Inside each wheel of a mini skateboard, two ball bearings share a fixed axle just under 8 mm thick. Their outer rings rest on a shoulder in the hub that holds them 10 mm apart. Their inner rings are 12.5 mm across, and something must hold these at the same distance; otherwise an overtightened M8 axle nut pushes them together and loads the balls sideways.

The part stands still with the axle, inside a turning bore of 18.5 mm. Only the nut's clamping force passes through it. Some damp gets past the bearings' shields. Each board has four wheels, so 400,000 are wanted a year, at the lowest price.

The job is a fixed distance under compression, and a plain length of tube does it. Mild steel S235 tube is sawn square, tumbled to take off the burrs, and zinc plated against damp. No shaping is needed.

The length is 10 mm, the same as the hub's shoulder. A shorter one would let the nut load the balls; a longer one would leave the outer rings loose on the shoulder.

The outside is 10 mm, so the ends bear only on the 12.5 mm inner rings and stay well clear of the turning bore. With a 0.8 mm wall the bore is 8.4 mm, which slides over the axle easily. The ring of metal has an area of 23 mm². An M8 nut turned 5 N·m past its own drag presses with about 3,100 N (torque over 0.2 × 8 mm), which gives 135 MPa; S235 yields at 235 MPa. The tube therefore gives way at about 5,400 N, or 8.7 N·m, and an ordinary spanner can reach that: the tube would shorten and let the nut load the balls. So the part as drawn does not withstand an overtightened nut, and its wall must grow to 1.7 mm with the bore kept. At 11.8 mm outside, the ends still bear only on the inner rings, and 54 mm² of metal holds to about 12,700 N, or 20 N·m. A hard pull on a spanner can pass even that, so the nut must also be held to 5 N·m past its drag at assembly, and the user's instructions must say to turn it only until the wheel no longer slides along the axle.

The part in CadQuery (millimetres):

```python
"""Spacer."""

import cadquery as cq

SPACER_D, SPACER_WALL, SPACER_L = 10, 0.8, 10
bore = SPACER_D - 2 * SPACER_WALL
outside = SPACER_D
height = SPACER_L

result = (
    cq.Workplane("XY")
    .circle(outside / 2)
    .circle(bore / 2)
    .extrude(height)
)
```
